- Ice falls into a storage bin, about half-way from back to front, and heaps up. This part holds the heap back from the door opening, while ice still slides forward beneath it.
- It stands upright across the bin, its front face 560 mm from the bin's back and its lower edge 690 mm above the bin's underside.
- Two upright mounting strips on the liner walls carry it. Their faces are 646 mm apart; each is 30 mm deep, 240 mm high and level with the baffle's front face and lower edge. Each has two 3.2 mm pilot holes for 4.2 mm tapping screws, 15 mm behind its front and 30 mm from top and bottom.
- Load: flake of up to 560 kg/m³ behind it. Taken as a liquid 240 mm deep, that is about 100 N in all.
- Hands and scoops pass below and in front of it. It touches food, meltwater and cleaner, at 0 °C.
- Quantity: 1,500 a year.

A flat 1 mm sheet would be the simplest baffle. Over the 646 mm span, 100 N gives 8.1 N m, and 240 mm of flat sheet has a section modulus of only 40 mm³. That is about 200 MPa, at the yield of stainless 304.

So I keep 1 mm stainless and fold all four edges backward. The 25 mm flanges at top and bottom bring the stress down to roughly 22 MPa. They also put a rounded bend where a hand reaches under. But the lower flange still ends in a cut edge 25 mm further back, which, left sharp, could cut a hand as it is drawn out. So all cut edges are deburred and rounded to about 0.3 mm before folding; the model leaves this rounding out.

The side flanges are 30 mm deep to cover the mounting strips. At 646 mm, the part would be just as wide as the gap between the strips, with no play to go in. So it is 645 mm wide, 0.5 mm less on each side; the screws then draw the flanges out to the strips. Each has two 4.8 mm holes, 15 mm behind the face and 30 mm from top and bottom, so four screws carry the load. It is greatest at the bottom: each lower screw takes about 36 N, each upper one 14 N. The screws go in sideways, and the front face stays plain for wiping. Laser cutting, edge rounding and the press brake make the whole part.

The model, in OpenSCAD:

```openscad
/*
Baffle. Keeps the heap of ice back from the door; its folded edges stiffen it and spare the hand.

The origin is the middle of the front face's lower edge; y runs toward the bin's back and z up.
*/

$fn = 96;

WIDTH = 760;
HALF = WIDTH / 2;
PANEL = 1;
PLAY = 0.5; // on each side, to go in between the mounting strips
FLANGE = 25;
SCREW_HOLE = 4.8;
FOAM = 39;
LINER = 3;
LINER_X = HALF - FOAM;
BAFFLE_H = 240;
CLEAT_T = 15;
CLEAT_W = 30;
BAFFLE_X = LINER_X - LINER - CLEAT_T;
BAFFLE_SCREWS = [30, BAFFLE_H - 30];

// Rectangle from y = 0 towards +y, its two corners on y = 0 rounded.
module rounded_back(width, depth, r) {
    hull() {
        for (side = [-1, 1])
            translate([side * (width / 2 - r), r])
                circle(r);
        translate([-width / 2, r])
            square([width, depth - r]);
    }
}

// Sheet folded to a channel along Z: its back on y = 0, its two flanges towards +y.
module fold(width, flange, length, t) {
    linear_extrude(length, center = true)
        difference() {
            rounded_back(width, flange, 2 * t);
            translate([0, t])
                rounded_back(width - 2 * t, flange, t);
        }
}

x = BAFFLE_X - PLAY;
bend = 2 * PANEL;

module sides() {
    fold(2 * x, CLEAT_W, BAFFLE_H - 2 * bend, PANEL);
}

module top_and_bottom() {
    rotate([0, 90, 0])
        fold(BAFFLE_H, FLANGE, 2 * (x - bend), PANEL);
}

module holes() {
    for (z = BAFFLE_SCREWS)
        translate([0, CLEAT_W / 2, z])
            rotate([0, 90, 0])
                cylinder(h = 2 * HALF, d = SCREW_HOLE, center = true);
}

// All cut edges are rounded to about 0.3 before folding; that is left undrawn.
difference() {
    translate([0, 0, BAFFLE_H / 2])
        union() {
            sides();
            top_and_bottom();
        }
    holes();
}
```
